One side of a tilting camera head turns on this trunnion, and leads of 2.2 and 1.7 mm pass through it. Outward from the head's middle plane, the head offers a 10 mm hole with a flat 4.4 mm behind its axis up to 22 mm, then an 11.5 mm counterbore to 26 mm, to be sealed with a 1.5 mm O-ring. In the fork follow a rubber shaft seal for 12 mm at 27.8 to 29.8 mm and a 12 x 21 x 5 bearing from 30.9 mm. Two 3 mm pins on a 13.5 mm radius, 115.4 degrees either side of straight ahead, reach out to 38.5 mm and must stop the head at 95 degrees, against 0.7 N m. A ring magnet of 16 mm bore, 2 mm thick, starts at 38 mm. A 10 mm bush for the leads sits 3.5 mm deep in the outer end. The cover is at 43 mm. Wet outside, 1 bar; 200 a year.

The rubber seal needs a hard, smooth track, so this is stainless 420, turned and bored, milled, hardened and ground.

A 10.03 mm spigot with a flat presses into the head and fixes its angle. The 11.45 mm pilot stops on the counterbore's floor and has a groove for the O-ring. The wall over the 6.5 mm bore is 1.35 mm at that groove, and thinnest at the flat, 1.1 mm. A cone then leads up to the 12 mm journal, so the seal isn't cut as the trunnion goes in from outside. A 14.5 mm collar leaves the bearing 0.1 mm of play and touches only its inner ring.

The stop is a finger milled from the same piece, 6.4 mm wide, 1.6 mm thick and reaching to a 14 mm radius. Its flank meets a pin at a lever of 12.7 mm, with 0.7 / 0.0127 = 55 N. Outside it, a 15.95 mm seat takes the magnet, and the end is bored 10 mm for the bush.

CAD program (FreeCAD, mm):

```python
"""Hollow trunnion. Its finger meets two pins in the cheek, so that the head cannot wind up its leads."""

import math

import FreeCAD as App
import Part
from FreeCAD import Vector

X, Y, Z = Vector(1, 0, 0), Vector(0, 1, 0), Vector(0, 0, 1)
TIGHT = 0.02
RUN = 0.05
PLAY = 0.1
GROOVE_DEEP = 1.15
FORK_Y = 36
CHEEK_Y = 27
MAGNET = (16, 21, 2)
FINGER_R = 14
FINGER_W = 6.4
FINGER_T = 1.6
HEAD_Y = 26
TRUNNION_D, PILOT_D, PILOT_Y, SPIGOT_D, SPIGOT_FLAT, SPIGOT_Y, SPIGOT_PRESS = 12, 11.5, 22, 10, 4.4, 18.5, 0.03
TILT_BEARING = (TRUNNION_D, 21, 5)
TILT_BEARING_Y = FORK_Y - 5.1
LEAD_BORE = 6.5
LEAD_BUSH = (6, 10, 3.8)


def turn(section):
    """Revolves a half section in (radius, place along the axis)."""
    points = [X * r + Z * z for r, z in section]
    face = Part.Face(Part.makePolygon(points + points[:1]))
    return face.revolve(Vector(0, 0, 0), Z, 360)


def steps(*lengths, bore, edge=0.3):
    """The half section of a shaft or sleeve from (diameter, from, to), with chamfered ends; a gap between two lengths is a cone.

    bore is the inner side in (radius, place along the axis), from the far end back to the start.
    """
    (d0, start, _), (d1, _, end) = lengths[0], lengths[-1]
    skin = [(d / 2, z) for d, a, b in lengths for z in (a, b)][1:-1]
    return [(d0 / 2 - edge, start), (d0 / 2, start + edge), *skin, (d1 / 2, end - edge), (d1 / 2 - edge, end), *bore]


COLLAR_Y, TILT_COLLAR_D, PILOT_GROOVE_Y, JOURNAL_Y = TILT_BEARING_Y + TILT_BEARING[2] + PLAY, 14.5, (PILOT_Y + HEAD_Y) / 2, CHEEK_Y + 0.2
TRUNNION_FITS = [(SPIGOT_D + SPIGOT_PRESS, SPIGOT_Y, PILOT_Y), (PILOT_D - RUN, PILOT_Y, HEAD_Y), (TRUNNION_D, JOURNAL_Y, COLLAR_Y)]
FINGER_Y = COLLAR_Y + 0.4
TILT_MAGNET_Y = FINGER_Y + FINGER_T
HOLLOW_END = TILT_MAGNET_Y + MAGNET[2]
LEAD_BUSH_Y = HOLLOW_END + 0.3 - LEAD_BUSH[2]


def trunnion_lengths(stock):
    """stock is what the grinding wheel takes off."""
    spigot, (pilot, start, end), (journal, _, collar) = [(d + 2 * stock, start, end) for d, start, end in TRUNNION_FITS]
    up_the_cone = 2 * stock * (JOURNAL_Y - HEAD_Y) / (journal - pilot)
    near, far = PILOT_GROOVE_Y - 1, PILOT_GROOVE_Y + 1
    return spigot, (pilot, start, near), (PILOT_D - 2 * GROOVE_DEEP, near, far), (pilot, far, end + up_the_cone), (journal, JOURNAL_Y + up_the_cone, collar)


def cut_spigot_flat(shape):
    flat = SPIGOT_FLAT - TIGHT
    return shape.cut(Part.makeBox(SPIGOT_D - flat, 2 * SPIGOT_D, PILOT_Y - SPIGOT_Y, Vector(flat, -SPIGOT_D, SPIGOT_Y)))


def hollow_trunnion_blank(stock=0):
    lead_in = 0.4
    bush_r, bore_r = LEAD_BUSH[1] / 2, LEAD_BORE / 2
    bore = [
        (bush_r + lead_in, HOLLOW_END),
        (bush_r, HOLLOW_END - lead_in),
        (bush_r, LEAD_BUSH_Y),
        (bore_r, LEAD_BUSH_Y),
        (bore_r, SPIGOT_Y + lead_in),
        (bore_r + lead_in, SPIGOT_Y),
    ]
    return turn(steps(*trunnion_lengths(stock), (TILT_COLLAR_D, COLLAR_Y, FINGER_Y), (2 * FINGER_R, FINGER_Y, TILT_MAGNET_Y), (MAGNET[0] - RUN, TILT_MAGNET_Y, HOLLOW_END), bore=bore, edge=0.3 + stock))


def finger_outline(disc_r, fillet_r):
    """A disc with the finger towards -x, and a fillet on each side where they meet."""
    half = FINGER_W / 2
    end = -FINGER_R - 1
    centre = Vector(-math.sqrt((disc_r + fillet_r) ** 2 - (half + fillet_r) ** 2), half + fillet_r, 0)
    outward = centre * (1 / centre.Length)
    halfway = -Y - outward
    on_finger = Vector(centre.x, half, 0)
    on_fillet = centre + halfway * (fillet_r / halfway.Length)
    on_disc = outward * disc_r

    def other_side(p):
        return Vector(p.x, -p.y, p.z)

    corner = Vector(end, half, 0)
    edges = [
        Part.LineSegment(other_side(on_finger), other_side(corner)).toShape(),
        Part.LineSegment(other_side(corner), corner).toShape(),
        Part.LineSegment(corner, on_finger).toShape(),
        Part.Arc(on_finger, on_fillet, on_disc).toShape(),
        Part.Arc(on_disc, X * disc_r, other_side(on_disc)).toShape(),
        Part.Arc(other_side(on_disc), other_side(on_fillet), other_side(on_finger)).toShape(),
    ]
    return Part.Face(Part.Wire(edges))


stock = 0

trunnion = hollow_trunnion_blank(stock)
finger = finger_outline(MAGNET[0] / 2 + 0.5, 2.1)
trunnion = trunnion.common(finger.extrude(Z * HOLLOW_END))
trunnion = cut_spigot_flat(trunnion)

result = trunnion.removeSplitter()
Part.show(result)
```
